A self-driving cart looks ahead through a slot across its front, and this panel closes the body below that slot. It follows the edge of the floor sheet, which is 600 mm wide with its front corners cut off 60 x 60 mm. Heights count from the top of that sheet. The slot's own floor, a sheet whose top is 39 mm up, joins the panel from behind, and nothing may stand higher than that in the sensor's view. Four M4 screws come up through the floor sheet, 9 mm behind its front edge, at 70 and 215 mm either side of the middle. The side panels, 1.2 mm thick, start 0.6 mm behind the point where the cut corners end. The panel sees light knocks in indoor traffic but carries no payload; 200 are needed a year.

A low strip that turns two 45° corners and is screwed from below is a plain folding job, so it is laser-cut from 1.2 mm DC01. It is 39 mm high, level with the slot's floor, which is welded to its inside and stiffens the upper edge.

The two wings stop 0.6 mm short of the full corner, which leaves a gap to the side panels.

Along the foot, a 16 mm flange turns inward onto the floor sheet. It ends 4 mm before each corner fold and has a 1.5 mm relief there, so the folds don't tear into each other. Four 5.4 mm holes in the flange take M4 clinch nuts, because 1.2 mm of sheet is too thin to tap and nobody can hold a loose nut once the nose is closed.

The part in FreeCAD (millimetres):

```python
"""Lower nose."""

import math

import FreeCAD as App
import Part
from FreeCAD import Vector

WIDTH = 600
CORNER = 60
SIDE_Y = WIDTH / 2
SKIN, SKIN_R = 1.2, 1.2  # sheet thickness, inside bend radius
CLINCH_HOLE = {4: 5.4}
SLOT_LOW = 39
CORNER_GAP = 0.6
FLANGE_W = 16
END_FLANGE_X = 236
RELIEF = 1.5
SKIRT_SCREW_IN = 9
NOSE_SCREW_Y = (-215, -70, 70, 215)


def rounded(points, ways, radii):
    """Edges of an open line with an arc at each inner corner."""
    edges = []
    start = points[0]
    for p, a, b, radius in zip(points[1:], ways, ways[1:], radii):
        half = a.getAngle(b) / 2
        before = p - a * (radius * math.tan(half))
        after = p + b * (radius * math.tan(half))
        middle = p + (b - a).normalize() * (radius / math.cos(half) - radius)
        edges.append(Part.makeLine(start, before))
        edges.append(Part.Arc(before, middle, after).toShape())
        start = after
    edges.append(Part.makeLine(start, points[-1]))
    return edges


def bent(line, t=SKIN, r=SKIN_R):
    """Section of a bent sheet: t thick to the left of the line, with the inside radius r."""
    points = [Vector(x, y, 0) for x, y in line]
    ways = [(b - a).normalize() for a, b in zip(points, points[1:])]
    lefts = [Vector(-w.y, w.x, 0) for w in ways]
    others = [p + (m + n) * (t / (1 + m.dot(n))) for p, m, n in zip(points, [lefts[0], *lefts], [*lefts, lefts[-1]])]
    turns = [a.cross(b).z > 0 for a, b in zip(ways, ways[1:])]
    near = rounded(points, ways, [r + t * left for left in turns])
    far = rounded(others, ways, [r + t * (not left) for left in turns])
    ends = [Part.makeLine(points[-1], others[-1]), Part.makeLine(others[0], points[0])]
    return Part.Face(Part.Wire([*near, ends[0], *reversed(far), ends[1]]))


def flange(wall, x0, x1, z, width):
    """The wall with an inward flange at its lower edge, with a relief at each end."""
    height = 2 * (SKIN + SKIN_R + 0.7)
    relief = Part.makeBox(x1 - x0 + 2 * RELIEF, 4 * SKIN, height, Vector(x0 - RELIEF, -2 * SKIN, z - height / 2))
    section = bent([(0, z + 6), (0, z), (width, z)])
    # section x along Y, section y along Z
    section.Placement = App.Placement(Vector(x0, 0, 0), App.Rotation(Vector(1, 1, 1), 120))
    return wall.cut(relief).fuse(section.extrude(Vector(x1 - x0, 0, 0))).removeSplitter()


def drill_down(shape, places, d, z, depth):
    """Upright holes in the shape, from z down."""
    return shape.cut([Part.makeCylinder(d / 2, depth, Vector(x, y, z - depth)) for x, y in places])


def end_wall(low, high):
    """An end face with its two chamfers."""
    flat, wing = SIDE_Y - CORNER, CORNER - CORNER_GAP
    section = bent([(-flat - wing, wing), (-flat, 0), (flat, 0), (flat + wing, wing)])
    return section.translated(Vector(0, 0, low)).extrude(Vector(0, 0, high - low))


part = end_wall(0, SLOT_LOW)
part = flange(part, -END_FLANGE_X, END_FLANGE_X, 0, FLANGE_W)
part = drill_down(part, [(y, SKIRT_SCREW_IN) for y in NOSE_SCREW_Y], CLINCH_HOLE[4], SKIN, SKIN)

result = part
Part.show(result)
```
